- Job: the load-bearing piece of a humanoid robot's foot, between ankle joint and sole. Needed: 600 a year.
- Datum: the ankle's centre; y forward, z up.
- Roll axis: along y through the datum. A steel cross, 32.2 mm long with its washers, sits there. Its 8 mm pin runs in two closed needle cups, 12 mm outside and 10 mm long, which this part holds. They go in last, from front and rear.
- The shin's fork straddles the cross: two tines, 16 to 28 mm to each side, with round ends of 15 mm radius about the ankle's cross axis. The foot rolls 30 degrees either way.
- Heel: a 12 mm cross shaft at y −47, z +17 takes two push rods, up to 1.6 kN each.
- Sole: bonded on at z −40; 260 mm long, 96 mm wide, from y −85 to 175.
- Load: 814 N from the ground, up to 125 mm ahead. Indoor use, with knocks.

The foot has to carry 814 N × 125 mm = 102 N m past a joint that leaves little height. I mill it from 7075 in one piece, because bearing seats, heel bore and sole face must agree.

A 6 mm plate, 52 to 60 mm wide, spreads the load on the sole. A 22 mm wide rib stiffens it, falling from z −20 at the ankle to nothing at y 140.

Two lugs, each 11.85 mm thick, hold the 10 mm cups. Behind the rear one a 15 mm bore runs out through the heel web, so that its cup can be pressed in.

Between the lugs the saddle's floor is at z −25. At 30 degrees of roll the tines' ends come down to about z −23.7 over the rib's edge, so 1.3 mm remains. That is the weakest section, 15 mm deep: even the full 102 N m over about 1,000 mm³ would give only some 100 MPa, a fifth of the yield strength.

The heel shaft gets a 12 mm bore in a boss of 10 mm radius.

The part in FreeCAD (millimetres):

```python
"""Foot plate."""

import FreeCAD as App
import Part
from FreeCAD import Vector
import math

X, Y, Z = Vector(1, 0, 0), Vector(0, 1, 0), Vector(0, 0, 1)


def face_of(arcs):
    """The face inside a chain of corners (one point) and arcs (three points), joined by straight lines."""
    edges = []
    for here, after in zip(arcs, arcs[1:] + arcs[:1]):
        if len(here) == 3:
            edges.append(Part.Arc(*here).toShape())
        if (after[0] - here[-1]).Length > 1e-6:
            edges.append(Part.LineSegment(here[-1], after[0]).toShape())
    return Part.Face(Part.Wire(edges))


def outline(*corners):
    """A polygon of corners (u, v) or (u, v, radius)."""
    points, arcs = [Vector(c[0], c[1], 0) for c in corners], []
    for k, (corner, p) in enumerate(zip(corners, points)):
        if len(corner) == 2:
            arcs.append([p])
            continue
        a, b = (points[k - 1] - p).normalize(), (points[(k + 1) % len(points)] - p).normalize()
        half, r = a.getAngle(b) / 2, corner[2]
        arcs.append([p + a * (r / math.tan(half)), p + (a + b).normalize() * (r / math.sin(half) - r), p + b * (r / math.tan(half))])
    return face_of(arcs)


def belt(*wheels):
    """The outline of a belt laid anticlockwise round circles (u, v, radius); a radius of 0 makes a corner."""
    normals = [math.atan2(b[1] - a[1], b[0] - a[0]) - math.acos((a[2] - b[2]) / math.dist(a[:2], b[:2])) for a, b in zip(wheels, wheels[1:] + wheels[:1])]
    arcs = []
    for k, (u, v, r) in enumerate(wheels):
        sweep = (normals[k] - normals[k - 1]) % math.tau
        turns = [normals[k - 1] + sweep * share for share in ((0, 0.5, 1) if r else (0,))]
        arcs.append([Vector(u + r * math.cos(t), v + r * math.sin(t), 0) for t in turns])
    return face_of(arcs)


def prism(face, axis, start, end):
    """Extrudes a sketch along x (drawn in y, z) or z (drawn in x, y) between two coordinates."""
    turn, way = {"x": (App.Rotation(Vector(1, 1, 1), 120), X), "z": (App.Rotation(), Z)}[axis]
    return face.transformed(App.Placement(way * start, turn).toMatrix()).extrude(way * (end - start))


SHIN_HALF = 28
ANKLE_CRANK = 50
ANKLE_CRANK_ANGLE = 160
HEEL = App.Rotation(X, ANKLE_CRANK_ANGLE).multVec(Vector(0, ANKLE_CRANK, 0))
HEEL_SHAFT_D = 12
CROSS_HALF, THRUST_T = 15.6, 0.5
ANKLE_GAP = CROSS_HALF + THRUST_T + 0.05  # half the room between the cheeks that hold the cross
ANKLE_CUP_SEAT = 11.97  # drawn cup needle bearing BK0810, closed end; its seat is 12 R6, for light metal
SOLE_TOP, FOOT_PLATE_T = -40, 6
FOOT_RIB_HALF, FOOT_RIB_TOE, FOOT_RIB_TOP, FOOT_SADDLE = 11, 140, -20, -25  # with the whole weight on the toe, the plate bears 80 MPa at most

deck, lug = SOLE_TOP + FOOT_PLATE_T, ANKLE_GAP
foot = prism(belt((0, -42, 26), (0, 115, 30)), "z", SOLE_TOP, deck)
foot = foot.multiFuse([
    prism(outline((-lug, deck), (FOOT_RIB_TOE, deck), (SHIN_HALF, FOOT_RIB_TOP, 6), (SHIN_HALF, 11, 4), (-lug, 11)), "x", -FOOT_RIB_HALF, FOOT_RIB_HALF),
    prism(belt((HEEL.y - 10, deck, 0), (-lug, deck, 0), (-lug, 11, 0), (HEEL.y, HEEL.z, 10)), "x", -FOOT_RIB_HALF, FOOT_RIB_HALF),
]).removeSplitter()
foot = foot.cut(prism(outline((-lug, FOOT_SADDLE, 5.2), (lug, FOOT_SADDLE, 5.2), (lug, 30, 5.2), (-lug, 30, 5.2)), "x", -20, 20))
foot = foot.cut(Part.makeCylinder(ANKLE_CUP_SEAT / 2, 80, Vector(0, -40, 0), Y))
foot = foot.cut(Part.makeCylinder(15 / 2, 70 - SHIN_HALF, Vector(0, -70, 0), Y))
foot = foot.cut(Part.makeCylinder(HEEL_SHAFT_D / 2, 40, Vector(-20, HEEL.y, HEEL.z), X))

result = foot.removeSplitter()
Part.show(result)
```
